This box keeps a pool robot's battery and motors dry at 4 m, where the water presses with 40 kPa. It also holds the two track motors true to gears outside it.

Datum: the centre of its four supports, on top of the 2 mm plate that lies on them; x runs to the tail. Supports: x ±28, y ±80, reached through 7.6 mm holes in the plate. Under the plate they have sockets 2.5 mm deep: round 7.1 at (28, -80), a slot 7.1 x 8 at (28, 80), the others 8 wide. Screws of 3.5 mm come from below. At the datum the plate has a 16 mm hole, and the chassis floor, 4 mm below, a 10 mm recess 1 mm deep, for the stub of the box's sprue. Motor shafts, 8 mm: x 22, height 69.9, motor faces at y ±98, with a 14 mm pilot 3 mm high, on separate wedge seats that reach 19 mm below the shaft, four M3 on a 32 mm circle. These M3 screws come from outside, through the wet wall, and each seals with an O-ring under its head. Each shaft needs a 698 bearing and an 8 x 19 x 7 seal. The battery, 70 x 112 x 38, lies centred on the floor. A clamp holds it down, with two 3.5 mm screws at x -16, y ±66 and its feet at height 18.5. The lid closes at height 131 on a 3 mm cord with twelve 3.5 mm screws.

Room: x ±62, y ±131, except for chassis posts 17 mm wide at x -20 and 64, which stand in to y ±118; clear of a brush hood of radius 57 about x -108, height 31, which drops straight down from there at x -51. 30,000 a year.

Pressure sets the form. A long wall of 208 x 128 mm carries 1,065 N at 40 kPa. I mould the box in PC-ABS, 3.5 mm thick, with four outer ribs on each long wall, 8 mm deep behind and 10 in front. The front ones are cut to a 58.5 mm radius, 1.5 mm clear of the hood. One rib 22 mm deep stiffens each end wall, because a wall that tilts there would tilt the motor shaft too.

The battery sits between low stops, so a bowing wall does not press on it.

Slides form the shaft seats, which are then bored to 18.96 mm in line, for a press fit on bearing and seal.

The flange stands out 11.5 mm all round. To save weight it is only 4.4 mm thick, with deep bosses at the twelve screws. Its groove is 2.3 mm deep and squeezes the 3 mm cord by 0.7 mm. Four spigots under the floor enter the chassis sockets; the round one and the slot place the box.

The part in FreeCAD (millimetres):

```python
"""Motor housing, in the robot's coordinates: the brief's datum lies at x -22, y 0, z 19."""

import FreeCAD as App
import Part
from FreeCAD import Vector
from math import cos, radians, sin, sqrt, tan

DRAFT = 0.7
SIDES = (-1, 1)
INSIDE_R = 1.2
STEP_R = 0.5
LARGE_PILOT = 2.8
LARGE_BOSS = 7.4
WHEELBASE, AXLE_Z = 184, 81
AXLE_X = WHEELBASE / 2
BRUSH_X = -130
BRUSH_Z = 50
MODULE = 1.5
RING = 80
PINION = 18
STEP_WHEEL = 32
CENTRAL = 46
STEP_ANGLE = 37.1
FLOOR_T = 3
HOOD_R = 54
BOX_X0, BOX_X1, BOX_Y, BOX_Z0, BOX_Z1, BOX_WALL = -70, 26, 104, 22, 150, 3.5
BOX_CORNER = 9
BOX_FLANGE = 11.5
GASKET_OUT = 1.2
LID_SCREW_OUT = 7.5
BALLAST_T, BALLAST_Z = 2, 17
BOX_FEET = [(x, s * 80) for x in (-50, 6) for s in SIDES]
SPIGOT_D, SPIGOT_Z = 7, 14.8
DRIVE_SEAT_Y = 98
DRIVE_PCD = 32
SEAL_D = 19
SEAL_W = 7
BEARING_W = 6
PACK_X = -22
PACK_L = 70
PACK_W = 112
CLAMP_X = -38
CLAMP_SCREW_Y = 66
CLAMP_FOOT_Z = 37.5


def slope(angle):
    return tan(radians(angle))


def polar(r, angle, centre=(0, 0)):
    return centre[0] + r * cos(radians(angle)), centre[1] + r * sin(radians(angle))


def rect(x0, x1, y0, y1, r=0):
    (x0, x1), (y0, y1) = sorted((x0, x1)), sorted((y0, y1))
    return x0, x1, y0, y1, r


def outline(plan, z, grow=0):
    """A wire round a rectangle at height z, grown outward by grow."""
    x0, x1, y0, y1, r = plan
    x0, x1, y0, y1 = x0 - grow, x1 + grow, y0 - grow, y1 + grow
    if not r:
        return Part.makePolygon([Vector(x0, y0, z), Vector(x1, y0, z), Vector(x1, y1, z), Vector(x0, y1, z), Vector(x0, y0, z)])
    r += grow
    corners = [(x0 + r, y0 + r, 180), (x1 - r, y0 + r, 270), (x1 - r, y1 - r, 0), (x0 + r, y1 - r, 90)]
    bends = [[Vector(*polar(r, start + turn, (x, y)), z) for turn in (0, 45, 90)] for x, y, start in corners]
    edges = []
    for bend, after in zip(bends, bends[1:] + bends[:1]):
        edges.append(Part.Arc(*bend).toShape())
        edges.append(Part.LineSegment(bend[-1], after[0]).toShape())
    return Part.Wire(edges)


def pad(plan, z0, z1, draft=0, grow=0):
    """An outline extruded from z0 to z1; it narrows toward z1 by its draft."""
    if draft:
        return Part.makeLoft([outline(plan, z0, grow), outline(plan, z1, grow - abs(z1 - z0) * slope(draft))], True, True)
    return Part.Face(outline(plan, z0, grow)).extrude(Vector(0, 0, z1 - z0))


def turned(profile, on=App.Placement()):
    """A (radius, height) profile revolved about the placement's z axis."""
    points = [Vector(r, 0, z) for r, z in profile]
    solid = Part.Face(Part.makePolygon(points + points[:1])).revolve(Vector(0, 0, 0), Vector(0, 0, 1), 360)
    solid.Placement = on
    return solid


def boss(d, z0, z1, draft=DRAFT, on=App.Placement()):
    """A round post, d across at z0, that narrows toward z1."""
    return turned([(0, z0), (d / 2, z0), (d / 2 - abs(z1 - z0) * slope(draft), z1), (0, z1)], on)


def pilot(d, z0, z1, on=App.Placement()):
    """The cored hole for a thread-forming screw, open at z0."""
    return boss(d + 0.1, z0, z1, DRAFT, on)


def blend(part, radius, where=lambda at: True):
    """Rounds the sharp inside corners of a part; where picks them by their middles."""
    corners = []
    for edge in part.Edges:
        faces = part.ancestorsOfType(edge, Part.Face)
        if len(faces) != 2:
            continue
        at = edge.valueAt(edge.getParameterByLength(edge.Length / 2))
        if not where(at):
            continue
        a, b = [face.normalAt(*face.Surface.parameter(at)) for face in faces]
        # beside an inside corner there is material, beside an outside one there is air
        if a.cross(b).Length > 0.4 and part.isInside(at + (a - b) * 0.02, 1e-6, False):
            corners.append(edge)
    return part.makeFillet(radius, corners).Solids[0]


def spot(x, y):
    return App.Placement(Vector(x, y, 0), App.Rotation())


def side_plane(side, x=0, z=0, y=0):
    """A placement across the robot whose z axis points out of that side."""
    return App.Placement(Vector(x, side * y, z), App.Rotation(Vector(1, 0, 0), -90 * side))


def centres(a, b):
    return MODULE * (a + b) / 2


AXLES = {end: (end * AXLE_X, AXLE_Z) for end in SIDES}
STEP_WAYS = {-1: STEP_ANGLE, 1: 180 - STEP_ANGLE}
STEPS = {end: polar(centres(RING, -PINION), STEP_WAYS[end], AXLES[end]) for end in SIDES}
DRIVE_Z = STEPS[1][1] - sqrt(centres(CENTRAL, STEP_WHEEL) ** 2 - STEPS[1][0] ** 2)
DRIVE = (0, DRIVE_Z)
BOX_PLAN = rect(BOX_X0, BOX_X1, -BOX_Y, BOX_Y, BOX_CORNER)
BOX_FLOOR_TOP = BOX_Z0 + BOX_WALL
BOX_FOOT_Z = BALLAST_Z + BALLAST_T
FLANGE_T, LID_BOSS_H, GROOVE_W, GROOVE_DEPTH, WALL_RIB = 4.4, 14, 3.9, 2.3, 6.4
FOOT_PILOT_TOP, BOX_INSIDE_R = 26.5, 1.8
OUTER_RIB_YS, OUTER_RIB_HALF, OUTER_RIB_FOOT = (-78, -26, 26, 78), 1.8, BOX_Z0 + 12
FRONT_RIB, FRONT_RIB_FOOT, HOOD_GAP, END_RIB = 10, BRUSH_Z + 2, 1.5, 22
BOX_GATE = ((BOX_X0 + BOX_X1) / 2, 0)
LID_SCREWS = [
    *((x, y) for x in (BOX_X0 - LID_SCREW_OUT, BOX_X1 + LID_SCREW_OUT) for y in (-52, 0, 52)),
    *((-32, s * (BOX_Y + LID_SCREW_OUT)) for s in SIDES),
    *(polar(BOX_CORNER + LID_SCREW_OUT, s * turn, (x, s * (BOX_Y - BOX_CORNER))) for x, turn in ((BOX_X0 + BOX_CORNER, 135), (BOX_X1 - BOX_CORNER, 45)) for s in SIDES),
]
PILOT_D = 14
SEAT_FLAT = 19
BEARING_AT = 6  # from a motor's face
SEAT_D, SEAT_TOP = SEAL_D - 0.04, BEARING_AT + BEARING_W + SEAL_W + 0.5  # bored
DRIVE_SCREWS = [polar(DRIVE_PCD / 2, 45 + 90 * k) for k in range(4)]


def shaft_boss(on):
    return boss(SEAL_D + 5.6, 2.5, SEAT_TOP, on=on)


def shaft_seat(on):
    """Round a motor's shaft, from the motor's face outward: pilot, bearing and lip seal."""
    top, r = SEAT_TOP, SEAT_D / 2
    return turned([(0, -1), (PILOT_D / 2 + 0.1, -1), (PILOT_D / 2 + 0.1, BEARING_AT - 2.5), (r - 1.3, BEARING_AT - 1.4), (r - 1.3, BEARING_AT), (r, BEARING_AT), (r, top - 0.5), (r + 0.5, top), (0, top)], on)


def make_motor_box():
    ribs = []
    hood = Part.makeCylinder(HOOD_R + FLOOR_T + HOOD_GAP, 2 * BOX_Y, Vector(BRUSH_X, -BOX_Y, BRUSH_Z), Vector(0, 1, 0))
    for y in OUTER_RIB_YS:
        rib = pad(rect(BOX_X0 - FRONT_RIB, BOX_X0 + 2.5, y - OUTER_RIB_HALF, y + OUTER_RIB_HALF), BOX_Z1 - 1, FRONT_RIB_FOOT, 0.52)
        ribs += rib.cut(hood).Solids  # clear of the brush hood
        ribs.append(pad(rect(BOX_X1 - 2.5, BOX_X1 + 8, y - OUTER_RIB_HALF, y + OUTER_RIB_HALF), BOX_Z1 - 1, OUTER_RIB_FOOT, 0.52))
    middle = (BOX_X0 + BOX_X1) / 2
    for side in SIDES:  # they keep the end walls flat under water, and the drive shafts in line
        ribs.append(pad(rect(middle - OUTER_RIB_HALF, middle + OUTER_RIB_HALF, side * (BOX_Y - 2.5), side * (BOX_Y + END_RIB)), BOX_Z1, OUTER_RIB_FOOT, 0.52))

    box = pad(BOX_PLAN, BOX_Z1, BOX_Z0, 0.55)
    box = box.makeFillet(INSIDE_R + BOX_WALL if False else BOX_INSIDE_R + BOX_WALL, [e for e in box.Edges if e.BoundBox.ZMax < BOX_Z0 + 0.1])
    box = box.fuse(pad(BOX_PLAN, BOX_Z1, BOX_Z1 - FLANGE_T, DRAFT, grow=BOX_FLANGE))
    box = box.cut(pad(BOX_PLAN, BOX_Z1, BOX_FLOOR_TOP, 0.55, grow=-BOX_WALL))
    box = blend(box.removeSplitter().Solids[0], BOX_INSIDE_R)

    wall = BOX_X0 + BOX_WALL
    for y in (-78, -39, 0, 39, 78):
        ribs.append(pad(rect(wall - 1, wall + WALL_RIB, y - 1.7, y + 1.7), BOX_FLOOR_TOP, BOX_Z1 - 24, 0.52))
    shaft_bosses = [shaft_boss(side_plane(side, *DRIVE, DRIVE_SEAT_Y)) for side in SIDES]
    box = box.multiFuse(ribs + shaft_bosses).removeSplitter().Solids[0]
    box = blend(box, INSIDE_R, lambda at: all(abs(at.z - end) > 0.1 for end in (OUTER_RIB_FOOT, FRONT_RIB_FOOT, BOX_Z1 - 24)))

    posts = [boss(LARGE_BOSS, BOX_Z1 - 1, BOX_Z1 - LID_BOSS_H, on=spot(*p)) for p in LID_SCREWS]
    for end, wall in zip(SIDES, (BOX_X0 + BOX_WALL, BOX_X1 - BOX_WALL)):  # low stops place the pack; the walls bow under water, and stay clear of it
        for y in (-39, 39):
            posts.append(pad(rect(PACK_X + end * (PACK_L / 2 + 0.4), wall, y - 1.1, y + 1.1), BOX_FLOOR_TOP, BOX_FLOOR_TOP + 7, 0.55))
    for side in SIDES:
        y = PACK_W / 2 + 0.05
        for x in (PACK_X - 30, PACK_X + 22):
            posts.append(pad(rect(x - 1.1, x + 1.1, side * y, side * (y + 12)), BOX_FLOOR_TOP, BOX_FLOOR_TOP + 14, 0.55))

    groove = pad(BOX_PLAN, BOX_Z1 - GROOVE_DEPTH, BOX_Z1, grow=GASKET_OUT + GROOVE_W / 2)
    groove = groove.cut(pad(BOX_PLAN, BOX_Z1 - GROOVE_DEPTH, BOX_Z1, grow=GASKET_OUT - GROOVE_W / 2))
    groove = groove.makeFillet(STEP_R, [e for e in groove.Edges if e.BoundBox.ZMax < BOX_Z1 - GROOVE_DEPTH + 0.1])

    motor_screws = [side_plane(side, x, DRIVE_Z + z, DRIVE_SEAT_Y) for side in SIDES for x, z in DRIVE_SCREWS]
    clamp_screws = [(CLAMP_X, s * CLAMP_SCREW_Y) for s in SIDES]
    # the sprue's stub
    posts.append(boss(10, BOX_Z0 + 0.5, BOX_Z0 - 1, 30, spot(*BOX_GATE)))
    posts.append(boss(6, BOX_Z0, SPIGOT_Z, 2, spot(*BOX_GATE)))
    for foot in BOX_FEET:
        posts.append(boss(12, BOX_Z0 + 0.5, BOX_FOOT_Z, 8, spot(*foot)))
        posts.append(boss(LARGE_BOSS + 1.4, BOX_Z0 + 1, FOOT_PILOT_TOP + 3, on=spot(*foot)))
        posts.append(turned([(0, SPIGOT_Z), (SPIGOT_D / 2 - 0.55, SPIGOT_Z), (SPIGOT_D / 2 - 0.02, SPIGOT_Z + 0.7), (SPIGOT_D / 2 + 0.04, BOX_FOOT_Z), (0, BOX_FOOT_Z)], spot(*foot)))
    posts += [boss(LARGE_BOSS + 0.3, BOX_FLOOR_TOP, CLAMP_FOOT_Z, on=spot(*p)) for p in clamp_screws]
    for side in SIDES:
        posts.append(pad(rect(-1.5, 1.5, side * (DRIVE_SEAT_Y - 0.4), side * (BOX_Y - BOX_WALL)), BOX_FLOOR_TOP, DRIVE_Z - SEAT_FLAT - 0.3, DRAFT))
    posts += [boss(8.4, 3, BEARING_AT, 0, on) for on in motor_screws]
    box = box.multiFuse(posts).removeSplitter()

    holes = [shaft_seat(side_plane(side, *DRIVE, DRIVE_SEAT_Y)) for side in SIDES]
    holes += [pilot(LARGE_PILOT, BOX_Z1, BOX_Z1 - LID_BOSS_H, spot(*p)) for p in LID_SCREWS]
    holes += [pilot(LARGE_PILOT, SPIGOT_Z, FOOT_PILOT_TOP, spot(*p)) for p in BOX_FEET]
    holes += [pilot(LARGE_PILOT, CLAMP_FOOT_Z, BOX_FLOOR_TOP - 0.5, spot(*p)) for p in clamp_screws]
    holes += [boss(3.2, -1, BEARING_AT, 0, on) for on in motor_screws]
    return box.cut([groove] + holes).removeSplitter().Solids[0]


result = make_motor_box()
Part.show(result)
```
